Two belts run along the right side of a welding robot's forearm and need a lid. Origin: the wrist axis on the forearm's milled side face; x forward, z up, heights out from the face, mm.

The forearm's outline runs back to x −430. It ends forward in an R54 round about the origin, and at the rear spans z −42 to 98. Draft leaves the face 1.7 smaller all round. A gasket 0.8 thick when squeezed lies within 13 mm of that outline. M4 threads, x/z: −422/51, −409/−19, −350/90, −220/78, −90/61, 44/34, 33/−42, −90/−18, −220/−4, −350/−36. Those at 44/34 and 33/−42 are in lugs on the forearm, Ø13.6 at the face.

Pulleys up to R19 turn at −304/44, −205/33 and 0/0; the highest part reaches 21.2. Stay within 40 of the face.

Hot spatter, hose water and knocks against fixtures. It comes off for belt changes. 400 a year.

Spatter rules out plastic, and the long curved outline with a deep rim would need costly tools in sheet. At 400 a year a sand casting in A356 suits it.

The cover stands 28 mm off the face, with a 4 mm top. Its inside is therefore at 24, which leaves 2.8 mm over the highest part. The side walls are 5.5 mm, and the outer edge is rounded at R11 so that it slides off a fixture. Two small lugs at the front take the two screws that fall on the edge of the R54 round.

Each screw has a boss inside and a notch 10 mm wide cut in from the edge. Straight bosses would tear the sand over their 23 mm. They therefore have 1.5° of draft like the walls, and widen from Ø16 at the rim to Ø17.2 at the top. The heads bear 16 mm below the top, where nothing catches them and a key still reaches. Short M4x20 screws are enough, as they clamp only 12 mm with the gasket. The rim is faced flat in one cut. It stands 1.6 mm out past the forearm's drafted face, so that 3.9 mm of its width presses the gasket.

The part in FreeCAD (millimetres):

```python
"""Right cover. The origin is on the wrist axis in the middle of the forearm: the milled side face lies at y = -64, and heights from it run toward -y."""

import math
import FreeCAD as App
import Part
from FreeCAD import Vector

DRAFT = 1.5
STOCK = 3                       # a facing cut clears twice this over its face; the rim is cast with 2 to come off
GASKET_GAP = 0.8
OUT = Vector(0, -1, 0)


def polar(r, angle):
    return r * math.cos(math.radians(angle)), r * math.sin(math.radians(angle))


def corners(*points):
    """The circles that round the corners (x, z, r) of a polygon."""
    circles = []
    for before, (x, z, r), after in zip(points[-1:] + points[:-1], points, points[1:] + points[:1]):
        a = Vector(before[0] - x, before[1] - z, 0).normalize()
        b = Vector(after[0] - x, after[1] - z, 0).normalize()
        centre = Vector(x, z, 0) + (a + b) * (r / abs(a.cross(b).z))
        circles.append((centre.x, centre.y, math.copysign(r, b.cross(a).z)))
    return circles


def inset(circles, by):
    """The same outline, further in."""
    return [(x, z, r - by) for x, z, r in circles]


def tangents(circles):
    """The angles at which the lines from each circle to the next touch them."""
    return [math.atan2(zb - za, xb - xa) - math.acos((ra - rb) / math.hypot(xb - xa, zb - za))
            for (xa, za, ra), (xb, zb, rb) in zip(circles, circles[1:] + circles[:1])]


def outline(circles, y):
    """The band around the circles, in the plane at y."""
    def point(circle, angle):
        x, z, r = circle
        return Vector(x + r * math.cos(angle), y, z + r * math.sin(angle))

    angles, edges = tangents(circles), []
    for a, b, circle, after in zip(angles[-1:] + angles[:-1], angles, circles, circles[1:] + circles[:1]):
        turn = (b - a) % (2 * math.pi)
        if circle[2] < 0:
            turn -= 2 * math.pi
        edges.append(Part.Arc(point(circle, a), point(circle, a + turn / 2), point(circle, b)).toShape())
        edges.append(Part.LineSegment(point(circle, b), point(after, b)).toShape())
    return Part.Wire(edges)


def rounded(shape, y, radius):
    """Rounds the edges that lie in the plane at y."""
    return shape.makeFillet(radius, [e for e in shape.Edges if abs(e.CenterOfMass.y - y) < 0.01])


def slab(circles, y, up, round_up):
    """A cast shape: the outline rises from its parting with draft, and its edges are rounded."""
    top = inset(circles, up * math.tan(math.radians(DRAFT)))
    shape = Part.makeLoft([outline(circles, y), outline(top, y - up)], True, True)
    return rounded(shape, y - up, round_up)


def lug(x, z, size, y, up, round_up):
    r = size / 2
    shape = Part.makeCone(r, r - up * math.tan(math.radians(DRAFT)), up, Vector(x, y, z), OUT)
    return rounded(shape, y - up, round_up)


FOREARM = [(0, 0, 54), *corners((8, 53, 1), (-220, 85, 1200), (-350, 96, 500), (-418, 98, 13), (-430, 56, 40), (-412, -42, 13), (-322, -42, 100), (-235, -7, 200),
                                (-105, -17, 350), (-18, -51, 1))[1:-1]]
FOREARM_HALF = 64
COVER_HALF = 92
COVER_WALL = 4
COVER_SIDE = 5.5
COVER_BOSS = 16                 # at the rim; it widens toward the top with the draft of the walls
FOREARM_LUGS = [(44, 34), (33, -42)]
COVER_SPOTS = [(-422, 51), (-409, -19), (-350, 90), (-220, 78), (-90, 61), *FOREARM_LUGS, (-90, -18), (-220, -4), (-350, -36)]
COVER_NOTCH_ANGLES = [180, 190, 88, 84, 82, 38, -52, -100, -88, -88]
SCREW_GRIP = 12                 # between the head of an M4 screw and the forearm
SCREW_CLEAR = 4.5


def side_cover_skin():
    """The side view that forearm and covers share, with the two screw lugs at its tip."""
    y, up, round_up = -(FOREARM_HALF + GASKET_GAP - 2), COVER_HALF - FOREARM_HALF - GASKET_GAP + 2, 11
    lugs = [lug(x, z, 17, y, up - round_up * 0.6, round_up / 4) for x, z in FOREARM_LUGS]
    return slab(FOREARM, y, up, round_up).multiFuse(lugs).removeSplitter()


def side_cover_room():
    y, high = -(FOREARM_HALF - 3), COVER_HALF - COVER_WALL - FOREARM_HALF + 3
    tip, root = (COVER_BOSS / 2 + (h - 3 - GASKET_GAP) * math.tan(math.radians(DRAFT)) for h in (-1, high + 1))     # radii of a boss at its two ends
    room = slab(inset(FOREARM, COVER_SIDE), y, high, 6)
    for x, z in COVER_SPOTS:
        room = room.cut(Part.makeCone(tip, root, high + 2, Vector(x, y + 1, z), OUT))
    return room


def scallop(x, z, angle, width, y, height):
    """The notch in a cover's edge in which a screw's head lies."""
    dx, dz = polar(14, angle)
    band = outline([(x, z, width / 2), (x + dx, z + dz, width / 2)], y)
    return Part.Face(band).extrude(OUT * (height + 1))


cover = side_cover_skin().cut(side_cover_room())
cover = cover.cut(Part.makeBox(498, 2 * STOCK, 164, Vector(-436, -FOREARM_HALF - GASKET_GAP, -60)))

seat = -(FOREARM_HALF + SCREW_GRIP)
for (x, z), angle in zip(COVER_SPOTS, COVER_NOTCH_ANGLES):
    cover = cover.cut(scallop(x, z, angle, 10, seat, COVER_HALF - FOREARM_HALF - SCREW_GRIP))
for x, z in COVER_SPOTS:
    cover = cover.cut(Part.makeCylinder(SCREW_CLEAR / 2, SCREW_GRIP + 0.5, Vector(x, seat, z), Vector(0, 1, 0)))

result = cover.removeSplitter()
Part.show(result)
```
